- The front rim of a load port's door. A wafer box's door lies against it, and its front face is the port's seal plane, the datum here.
- The door stands in a window of 369 × 311 mm with R23 corners. The air gap must be 2 mm all round, without contact.
- Behind the rim is the door body, its front face 4 mm behind the datum.
- Inside the rim sits a face plate of 306 × 266 mm, 1 mm behind the datum. It must come off with the rim in place.
- Latch keys and registration pins are set from the datum; the pins stand 11 ±0.1 mm proud.
- A setting gauge passes through the rim with two 4 mm pins, 177 mm to each side and 32.5 mm below centre. Reamed holes in the body locate it.
- Two suction cups pull the box's door on with up to 75 N each.
- It faces the wafers and is wiped with isopropanol. Build rate: 300 a year.

Everything that enters the box's door is measured from this face, so its thickness has to be truer than rolled plate. The rim is milled from 5 mm 6061-T6 plate and faced alike on both sides to 4 mm, which also keeps it flat. Anodising gives a hard face that wipes clean.

- **Outline, 365 × 307 mm, R21:** this leaves the 2 mm gap to the window on the sides and round the corners.
- **Opening, 313 × 272 mm:** the face plate lifts out with at least 3 mm around it. The rim keeps 26 mm of width at the sides and 17.5 mm at top and bottom for the box's door to lie on.
- **Screws:** six M3 button heads, 1.65 mm high, sit in counterbores 2 mm deep. None of them stands above the seal plane.
- **Gauge holes, 4.5 mm:** they are wider than the 4 mm pins, so that the body alone locates the gauge and the rim can't push it aside.

CAD program (build123d, mm):

```python
"""Door rim."""

import math
from itertools import product as every
from typing import NamedTuple
from build123d import *

UP, DOWN, FRONT, REAR, LEFT, RIGHT = (Vector(v) for v in ((0, 0, 1), (0, 0, -1), (0, -1, 0), (0, 1, 0), (-1, 0, 0), (1, 0, 0)))
ZERO = Vector(0, 0, 0)
HIGH = (Align.CENTER, Align.CENTER, Align.MAX)
CUT = Mode.SUBTRACT
PITCH = {2.5: 0.45, 3: 0.5, 4: 0.7, 5: 0.8, 6: 1, 8: 1.25, 12: 1.75}
CLEAR = {2.5: 2.9, 3: 3.4, 4: 4.5, 5: 5.5, 6: 6.6, 8: 9}
COUNTERBORE = {3: 6.5, 4: 8, 5: 10, 6: 11, 8: 15}
FLAT_HEAD = 2.24  # ISO 10642: head diameter over thread diameter


def both(half, middle=0):
    return (middle - half, middle + half)


def row(pitch, count, middle=0):
    return tuple(middle + pitch * (k - (count - 1) / 2) for k in range(count))


def spots(x, y, z):
    """Every point that these coordinates give; each is one number or several."""
    return [Vector(p) for p in every(*[v if isinstance(v, tuple) else (v,) for v in (x, y, z)])]


def on(points, way=UP, along=None, at=ZERO):
    """A place at each point, with its z along way and its x along along; at is the datum of the points."""
    along = along or (REAR if abs(way.X) > 0.99 else RIGHT - way * way.X)
    return [Plane(at + p, x_dir=along, z_dir=way).location for p in points]


def bore(points, way, d, depth, at=ZERO):
    """Holes into a face that looks along way."""
    with Locations(*on(points, way, at=at)):
        Cylinder(d / 2, depth, align=HIGH, mode=CUT)


def blind_thread(points, way, m, depth, at=ZERO):
    """Tapped holes, drilled three pitches deeper than their thread."""
    bore(points, way, m, depth, at)
    bore(points, way, round(m - PITCH[m], 1), depth + 3 * PITCH[m], at)


class Screws(NamedTuple):
    """A pattern of screws. The points lie in the joint face, way points to the heads, grip is what they clamp, sink the counterbore."""

    kind: str
    m: float
    length: float
    points: list
    way: Vector
    grip: float
    sink: float = 0

    def heads(self, sunk=0):
        return [p + self.way * (self.grip - sunk) for p in self.points]

    def clear(self, at=ZERO):
        bore(self.heads(), self.way, CLEAR[self.m], self.grip, at)
        if self.sink:
            bore(self.heads(), self.way, COUNTERBORE[self.m], self.sink, at)
        if self.kind == "Flat":
            with Locations(*on(self.heads(), self.way, at=at)):
                Cone(self.m / 2, FLAT_HEAD * self.m / 2, (FLAT_HEAD - 1) * self.m / 2, align=HIGH, mode=CUT)

    def tap(self, at=ZERO, through=0):
        if through:
            bore(self.points, self.way, self.m, through, at)
        else:
            blind_thread(self.points, self.way, self.m, math.ceil(2 * (self.length - self.grip + self.sink + 1.5 * PITCH[self.m])) / 2, at)


DOOR_W = 365
DOOR_H = 307
DOOR_R = 21
JIG_D, JIG_Z = 4, -32.5  # the setting gauge's pins, and their height from the rim's centre; they pass through the rim into the door body
JIG_DOOR_HOLES = spots(both(177), 0, JIG_Z)
RIM_T = 4
RIM_OPENING = (313, 272, 13)
RIM_SCREWS = Screws("Button", 3, 8, spots(row(149, 3), RIM_T, both(148)), FRONT, RIM_T, 2)


def wall(y):
    """The upright plane at y, with x and z as they are; it looks to the front."""
    return Plane.XZ.offset(-y)


with BuildPart() as rim:
    with BuildSketch(wall(RIM_T)):  # SEMI E62 door seal zone
        RectangleRounded(DOOR_W, DOOR_H, DOOR_R)
        RectangleRounded(*RIM_OPENING, mode=CUT)
    extrude(amount=RIM_T)
    bore(JIG_DOOR_HOLES, FRONT, CLEAR[JIG_D], RIM_T)
    RIM_SCREWS.clear()

result = rim.part
```
